- Clamps a motor's rotor and its two bearings' inner rings on a hollow shaft.
- Datum: the outer face of the rear bearing's inner ring, z = 0.
- Shaft: thread M25 × 0.75 from z = 0.5 to 3, with a 0.5 mm chamfer at its end; beyond it a plain 24 mm tail.
- The inner ring is 28.8 mm across. The bearing's seal and outer ring, which stand still, must not be touched.
- A fixed cover with a 31 mm bore surrounds the place from z = 0.8. It is fitted later.
- A brake disc slides on the tail. Its hub begins at z = 4 and floats 0.1 mm each way; it must not rest on the nut, so that both faces of its lining brake.
- Axial thrust up to 280 N; 3,600 rpm, with reversals.
- Tightened once, over the tail; must come off for repair.
- 1,800 a year.

Space leaves a thin ring: 3 mm high, so that it ends with the shaft's thread and stays 0.9 mm short of the brake disc, and 28.6 mm across, so that it bears on the inner ring alone. It also runs 1.2 mm clear of the cover.

Spanner flats would eat into a wall only 1.8 mm thick. Two notches, 3 mm wide and 1 mm deep, cross the outer face, and a hollow key slips over the tail into them.

At 5 N m and a friction of 0.15 the nut pulls with about 1.2 kN, four times the thrust. The fine thread still gives over two and a half full turns in so little height. Medium thread lock keeps it there through the reversals and lets go under the key.

I turn it from free-cutting steel, which suits a small threaded part made in quantity, and blacken it.

The part in build123d (millimetres):

```python
"""Large ring nut. A hollow key in its two notches tightens it to 5 N m, with medium thread lock.
It is drawn at its height in the joint: the bearing's outer face, the brief's z = 0, lies at z = 99 here."""

import math
from collections import namedtuple
from types import SimpleNamespace as Sizes
from build123d import *

Screws = namedtuple("Screws", "d length r count start seat mirrored", defaults=[False])
Race = namedtuple("Race", "name bore outside width")
LARGE_SEAM = Sizes(name="Large", dowels="Large", r=59.5, bore=49, inside=42.5, length=16, count=24, dowel=4, dowel_length=10, dowel_r=53.5, o_ring=(92, 2, 2.65))
HARNESS_PLUG = (10.2, 10, 5.2)
NUT = Sizes(pitch=0.75, high=3, relief=1.3, notch=(3, 1), flat=0.4)  # the ring nut behind the rear bearing, and the flat that drives the rotor
LARGE = Sizes(
    name="Large", seam=LARGE_SEAM, out=72, branch=74, wall=4.5, rim=39.5, slant=25, blend=(66.5, 64, 85),
    barrel=[(-72, 59.3, 2), (-40, 61.3, 2), (-8, 62.5, 2), (20, 61.8, 2.02), (45, 59.3, 2.16), (62, 56.2, 2.36), (75, 53, 2.6)],
    cap_top=[], crown=(80, 43, 76, 37.6, 3, 35), cap_line=None, boss=10, cap_screw=12,
    # The drive, in heights from the middle of its band
    # Gear unit, motor and brake are sized after catalogue ones, with flanges and holes as ordered for this housing
    plate=(4, 11, 12), hub=41, pilot=12, tube_boss=25, washer=(0.4, 0.8, 1.6),
    ring=(42.5, 28), gear_r=46, gear_flange=(55, 25), ledge=36, spline=(32, 43, 53), spline_pilot=33.5, cup_boss=20,
    tube=(7, 8.5, 8.5, 8.95), tube_end=138.5, tube_seal=Race("seal", 18, 24, 3), guide=Sizes(deck=14, rim=23, slope=30, tie=19.5),
    shaft_bore=10, cam_pilot=14, shaft_flange=(22, 56.5), front_at=63, rotor_seat=13, rear_at=92, nut=14.3, tail=12, shaft_end=121.5, flat=0.7,
    front=Race("6806", 30, 42, 7), rear=Race("6805", 25, 37, 7), steady=Race("6703", 17, 23, 4), seal=Race("seal", 33, 40, 4), retainer=31, boss_ring=21,
    stator=(25, 40, 76, 92), winding=4, casing_end=98, cover_hub=22, lead_r=35.5, lead_d=1.8, notch=8,
    brake=(32, 117), magnet=(9.8, 17.2), sensor_r=13.48, board=Sizes(r=51, hole=9, flat=42, at=130, plugs=34, motor=47.6, brake=(-44, 0)), brake_lead=180,
    post=Sizes(d=3, r=36, flats=5.5, stud=5), standoff=Sizes(d=3, flats=5.5, stud=10), power_plug=("Harness plug", HARNESS_PLUG),
    flange_screws=Screws(6, 16, 26, 8, 0, 4), mount_screws=Screws(4, 16, 51, 16, 11.25, 17), spline_screws=Screws(4, 12, 38.5, 12, 15, 48.5),
    casing_screws=Screws(3, 55, 43, 2, 30, 102, True), shaft_screws=Screws(3, 12, 18.5, 4, 45, 44), retainer_screws=Screws(3, 10, 27, 3, 90, 57),
    cover_screws=Screws(3, 10, 43, 2, 90, 102), brake_screws=Screws(3, 16, 28, 3, 90, 114), board_screws=Screws(3, 6, 43, 2, 60, 131.6, True),
    wire=2.2, ratio=120, rated=140, peak=217, speed=180,
    gear="strain wave reducer unit, size 25, 120:1, with sealed crossed roller output bearing on a pitch circle of 85, 258 N m tilting", gear_grams=(620, 600, 250, 90, 180),
    motor="frameless servo motor 80 x 16, 48 V, 1.5 N m, 12 A, with winding thermistor", motor_grams=(480, 185),
    brake_name="spring-applied brake 64 x 15, 2 N m, 24 V 7 W", brake_grams=(260, 35))


def bevelled(profile):
    """The corners of a turned profile of (radius, height) points; a third number chamfers that corner."""
    points = []
    for before, corner, after in zip(profile[-1:] + profile, profile, profile[1:] + profile[:1]):
        for other in (before, after) if len(corner) > 2 else ():
            share = corner[2] / math.dist(corner[:2], other[:2])
            points.append(tuple(c + (o - c) * share for c, o in zip(corner[:2], other)))
        if len(corner) == 2:
            points.append(corner)
    return points


def section(profile):
    return Face(Wire.make_polygon([(r, 0, z) for r, z in bevelled(profile)]))


def nut_seat(j):
    """Where the ring nut begins and ends."""
    start = j.rear_at + j.rear.width
    return start, start + NUT.high


def ring_nut_profile(j):
    start, end = nut_seat(j)
    return [(j.rear.bore / 2, start), (j.nut, start), (j.nut, end, 0.2), (j.rear.bore / 2, end)]


j = LARGE

width, deep = NUT.notch
with BuildPart() as nut:
    revolve(section(ring_nut_profile(j)), Axis.Z)
    with Locations((0, 0, nut_seat(j)[1])):
        Box(2 * j.nut + 1, width, deep, align=(Align.CENTER, Align.CENTER, Align.MAX), mode=Mode.SUBTRACT)

result = nut.part
```
